Outer cover for the left side of the robot's torso, as a visitor who faces the screen sees it. Datum is the floor midway between the drive wheels; x to that visitor's right, y rearward, z up.

The skin's half width falls from 272 mm at z 250 to 257 at 620 and 216 at 1,200, and rounds into the back. Neighbours:
- front panel, whose face leans back 13.5 degrees through (y −135, z 874), and shoulder, which rises 20 degrees to the rear through (116, 1,271): end 7 mm below both faces, at their chamfered edges;
- skirt, up to z 207, with a scanner slot above it to z 227 that stays open as far back as y 35;
- safety edge, a rubber strip in the top of that slot, z 222 to 227, back to y 0: it runs right under the foot, which must not press it;
- rear door, up to z 1,235, and the stop button's housing above it, both reaching 119 mm from the centre line;
- a separate flank panel in a dark gap: leave an opening from front corners (y −162, z 314) and (4, 1,170) back to the door and the housing. A black liner lies behind it.

M4 threads on brackets: (215, 225), (285, 225), (−190, 245), (−32, 1,158). It must come off for service. Thirty a year.

A double-curved cover about a metre tall, thirty times a year, points to formed sheet: 4 mm ABS over one tool, trimmed on the router, drilled in a jig and painted.

The flank opening turns the shell into a C, open to the rear. Its upper arm is only about 30 mm wide near the back and would be floppy alone, so the liner is glued behind the opening's edge and the two come off as one.

The foot steps. Ahead of y 35 it ends at z 227.5, clear of the scanner's view; behind that it drops to 208, 1 mm above the skirt. The same 1 mm is kept to the rear door and to the housing above it.

Formed sheet does not repeat to tenths. The four holes are therefore 6.5 mm for M4 screws with wide flanges, and the shell can be shifted 1.25 mm each way until its seams are even. Only downward is there less: after 0.5 mm the foot rests on the safety edge and may trip it, so that gap is checked before the screws are tightened.

The part in FreeCAD (millimetres):

```python
"""Left side shell."""

import math
import FreeCAD as App
import Part
from FreeCAD import Vector

WALL = 4  # formed covers
SEAM = 1  # between two covers
LEAN = 13.5  # front panel, back from upright
FACE_Y, FACE_Z = -135, 874  # front panel's face, at the middle of the screen
ROOF_SLOPE = 20  # shoulder, rising to the rear
NECK_Y, NECK_FOOT = 116, 1271
SHOULDER_R = 60  # from the front panel into the shoulder
PANEL_EDGE = 7
BEVEL_X, BEVEL_ANGLE, BLEND = 206, 43, 9  # the bevels beside the front panel: where they start, their angle, their rounding
PLAN = [(0, 272, -260, 342, 2.45), (150, 272, -260, 342, 2.45), (250, 272, -255, 342, 2.45), (350, 270, -220, 329, 2.28), (480, 265, -165, 305, 2.16), (620, 257, -120, 291, 2.15),
        (770, 246, -90, 284, 2.15), (1040, 226, -40, 281, 2.15), (1200, 216, -10, 281, 2.15), (1400, 212, 10, 281, 2.15)]
RIM_PLAN = (BEVEL_X, 0, 270, 2.15)  # upper edge of the rim round the shoulder
SKIRT_TOP = 207
SLOT_H = 20
SLOT_END_Y = 35
TORSO_FOOT = SKIRT_TOP + SLOT_H
DOOR_W = 238
BAND, BAND_CORNER_R = 11, 14  # dark gap round the panel
FLANK_FOOT, FLANK_FOOT_Y, FLANK_LEAN, FLANK_DROP = 325, -149, 11, 72  # its upper edge runs so far under the shoulder
BAND_WIDE_Y, BAND_DROP = 125, 38  # the upper gap widens to the rear
FLOAT_HOLE = 6.5
PLATE = 5
BRACKET_HOLE = 18
BRACKET_LEAN = 3.5
BRACKET_GAP = 0.25
POST_TOP = 1135
NECK_PLATE_TOP = POST_TOP + PLATE


def sin(degrees):
    return math.sin(math.radians(degrees))


def cos(degrees):
    return math.cos(math.radians(degrees))


def tan(degrees):
    return math.tan(math.radians(degrees))


def face_y(z, depth=0):
    """Where the front panel's plane, or one so far behind it, lies at a height."""
    return FACE_Y + (z - FACE_Z) * tan(LEAN) + depth / cos(LEAN)


def roof_z(y, depth=0):
    """Height of the shoulder's plane, or of one so far under it."""
    return NECK_FOOT + (y - NECK_Y) * tan(ROOF_SLOPE) - depth / cos(ROOF_SLOPE)


def shoulder_corner(depth):
    """Where those two planes meet: y, z."""
    y = face_y(roof_z(0, depth), depth) / (1 - tan(LEAN) * tan(ROOF_SLOPE))
    return y, roof_z(y, depth)


def plan_at(z):
    """The row of PLAN at any height, on a fair curve through its rows."""
    k = min(max(sum(row[0] <= z for row in PLAN) - 1, 0), len(PLAN) - 2)
    before, a, b, after = PLAN[max(k - 1, 0)], PLAN[k], PLAN[k + 1], PLAN[min(k + 2, len(PLAN) - 1)]
    h = b[0] - a[0]
    t = (z - a[0]) / h
    return [(1 + 2 * t) * (1 - t) ** 2 * a[i] + t * t * (3 - 2 * t) * b[i]
            + h * t * (1 - t) * ((1 - t) * (b[i] - before[i]) / (b[0] - before[0]) - t * (after[i] - a[i]) / (after[0] - a[0])) for i in (1, 2, 3, 4)]


def off_plan(x, y, half, widest, back, n):
    """How far a point lies outside a plan's curve."""
    u, v = abs(x) / half, max(y - widest, 0) / (back - widest)
    size = (u ** n + v ** n) ** (1 / n) + 1e-9
    return (size - 1) / (math.hypot((u / size) ** (n - 1) / half, (v / size) ** (n - 1) / (back - widest)) + 1e-12)


def off_bevel(x, y, z):
    """How far a point lies outside the bevel, which runs up beside the front panel and on round the shoulder."""
    cy, cz = shoulder_corner(SHOULDER_R)
    turn = min(max(math.degrees(math.atan2(z - cz, cy - y)), LEAN), 90 - ROOF_SLOPE)
    front, top = ((cy - y) * cos(a) + (z - cz) * sin(a) for a in (LEAN, 90 - ROOF_SLOPE))
    depth = SHOULDER_R - max(front, top, (cy - y) * cos(turn) + (z - cz) * sin(turn))
    return off_plan(x, y, *RIM_PLAN) * sin(BEVEL_ANGLE) - (depth - PANEL_EDGE) * cos(BEVEL_ANGLE)


def off_skin(x, y, z):
    """How far a point lies outside the torso: its flank and its bevel, with the edge between them rounded."""
    a, b = off_plan(x, y, *plan_at(z)), off_bevel(x, y, z)
    return max(a, b) + max(BLEND - abs(a - b), 0) ** 3 / (6 * BLEND ** 2)


def meet(surface, start, way, reach=600):
    """Where a line from inside meets a surface, and the surface's normal there."""
    near, far = 0, reach
    for _ in range(26):
        middle = (near + far) / 2
        near, far = (middle, far) if surface(*(s + w * middle for s, w in zip(start, way))) < 0 else (near, middle)
    x, y, z = (s + w * near for s, w in zip(start, way))
    slope = [surface(x + i, y + j, z + k) - surface(x - i, y - j, z - k) for i, j, k in ((0.1, 0, 0), (0, 0.1, 0), (0, 0, 0.1))]
    return Vector(x, y, z), Vector(*slope).normalize()


SKIN_LEVELS = [45 * math.sinh(4.02 * k / 72) - 8 for k in range(73)]  # sections under the shoulder, close together over the rim


def section_point(level, turn):
    """The skin's point and normal in a section so far under the shoulder, so many degrees round from the front."""
    return meet(off_skin, (0, NECK_Y, NECK_FOOT - level), (sin(turn), -cos(turn), -cos(turn) * section_rise(level)))


def section_rise(level):
    """Sections lie along the shoulder at the top, and level at the foot."""
    return tan(ROOF_SLOPE) * cos(90 * level / SKIN_LEVELS[-1]) ** 2


def flank_section(level):
    """The right side's points, close together over the bevel's edge."""
    z = NECK_FOOT - level
    for _ in range(8):
        half = plan_at(z)[0]
        y = face_y(z, PANEL_EDGE + (half - BEVEL_X) * tan(BEVEL_ANGLE))
        z = NECK_FOOT - level + (y - NECK_Y) * section_rise(level)
    near_rim = math.exp(-level / 22)
    edge = math.degrees(math.atan2(half, NECK_Y - y - 20 * near_rim))
    fine = math.degrees(12 + 14 * near_rim) / math.hypot(half, NECK_Y - y)
    first = math.degrees(math.atan2(BEVEL_X - 45, NECK_Y - face_y(z) + 35))
    before, after = math.asinh((edge - first) / fine), math.asinh((160 - edge) / fine)
    return [section_point(level, edge + fine * math.sinh((after + before) / 2 * k / 32 + (after - before) / 2 * (k / 32) ** 2)) for k in range(-32, 33)]


def lofted(sections, inset, way):
    """A solid behind the smooth face that runs through sections, so far inside them."""
    points = [[point - normal * inset for point, normal in section] for section in sections]
    surface = Part.BSplineSurface()
    surface.approximate(Points=points, DegMin=3, DegMax=3, Continuity=2, Tolerance=0.05, ParamType="ChordLength")
    return surface.toShape().extrude(way)


FLANK_SECTIONS = [flank_section(level) for level in SKIN_LEVELS]


def skin(inset):
    """The torso's right side as one solid, so far inside its outer face."""
    return lofted(FLANK_SECTIONS, inset, Vector(-250, -38, 28))


def rounded_polygon(corners):
    """A face in the YZ plane through corners (y, z), or (y, z, radius) where they are rounded."""
    points = [Vector(0, corner[0], corner[1]) for corner in corners]
    bends = []  # each corner's points: itself, or its arc's start, middle and end
    for k, corner in enumerate(corners):
        point = points[k]
        if len(corner) == 2:
            bends.append([point])
            continue
        radius = corner[2]
        back = (points[k - 1] - point).normalize()
        ahead = (points[(k + 1) % len(points)] - point).normalize()
        half = back.getAngle(ahead) / 2
        length = radius / math.tan(half)
        inward = (back + ahead).normalize()
        bends.append([point + back * length, point + inward * (radius / math.sin(half) - radius), point + ahead * length])
    edges = []
    for k, bend in enumerate(bends):
        edges.append(Part.LineSegment(bends[k - 1][-1], bend[0]).toShape())
        if len(bend) == 3:
            edges.append(Part.Arc(*bend).toShape())
    return Part.Face(Part.Wire(edges))


def from_side(outline, start):
    """All that lies right of x = start behind an outline in y, z."""
    return outline.translated(Vector(start, 0, 0)).extrude(Vector(300 - start, 0, 0))


def drill(shape, places, diameter, depth=12):
    """Holes through a wall, each along its place's axis."""
    return shape.cut([Part.makeCylinder(diameter / 2, 2 * depth, point - axis * depth, axis) for point, axis in places])


def on_flank(y, z):
    return meet(off_skin, (0, y, z), (1, 0, 0))


def cover_screw(y, plate, lean, wall=WALL):
    """Point and axis of the screw into a cover bracket that stands on a plate at that height, behind the flank."""
    point, normal = on_flank(y, plate + BRACKET_HOLE)
    behind = point - normal * (wall + BRACKET_GAP)
    outward = Vector(normal.x, normal.y, 0).normalize()
    axis = outward * cos(lean) + Vector(0, 0, sin(lean))
    return Vector(behind.x, behind.y, plate + BRACKET_HOLE) + axis * (wall + BRACKET_GAP), axis


CEILING_TOP = TORSO_FOOT
DECK_SCREWS = [cover_screw(y, SKIRT_TOP, 0) for y in (215, 285)]
CEILING_SCREWS = [cover_screw(-190, CEILING_TOP, 0)]
SHOULDER_SCREWS = [cover_screw(-32, NECK_PLATE_TOP, BRACKET_LEAN)]
SIDE_SCREWS = DECK_SCREWS + CEILING_SCREWS + SHOULDER_SCREWS


REAR = 380  # behind everything
SIDE_X = DOOR_W / 2 + SEAM


def flank_corners(grow):
    """Front corners of the flank panel, or of an outline so much larger: the lower and the upper one."""
    z0 = FLANK_FOOT - grow
    y0 = FLANK_FOOT_Y - grow / cos(FLANK_LEAN) - grow * tan(FLANK_LEAN)
    drop = FLANK_DROP - grow / cos(ROOF_SLOPE)
    z1 = (roof_z(y0 - z0 * tan(FLANK_LEAN)) - drop) / (1 - tan(FLANK_LEAN) * tan(ROOF_SLOPE))
    return (y0, z0), (y0 + (z1 - z0) * tan(FLANK_LEAN), z1)


def band_corners(grow):
    """Outer edge of the dark gap, from the lower rear end round to the upper one."""
    foot, top = flank_corners(BAND + grow)
    radius, drop = BAND_CORNER_R + BAND + grow, BAND_DROP - grow
    return [(REAR, foot[1]), (*foot, radius), (*top, radius), (BAND_WIDE_Y, roof_z(BAND_WIDE_Y) - drop, 200), (REAR, roof_z(REAR) - drop)]


def side_outline():
    foot = TORSO_FOOT + SEAM / 2
    return rounded_polygon([(face_y(foot, PANEL_EDGE), foot), (SLOT_END_Y, foot, 7), (SLOT_END_Y, SKIRT_TOP + SEAM), (REAR, SKIRT_TOP + SEAM),
                            *band_corners(0), (REAR, roof_z(REAR, PANEL_EDGE)), (*shoulder_corner(PANEL_EDGE), SHOULDER_R - PANEL_EDGE)])


def make_right_side_shell():
    shell = skin(0).common(from_side(side_outline(), SIDE_X))
    shell = shell.cut(skin(WALL))
    return drill(shell, SIDE_SCREWS, FLOAT_HOLE, 6)


right = make_right_side_shell()

left = right.mirror(Vector(0, 0, 0), Vector(1, 0, 0))

result = left
Part.show(result)
```
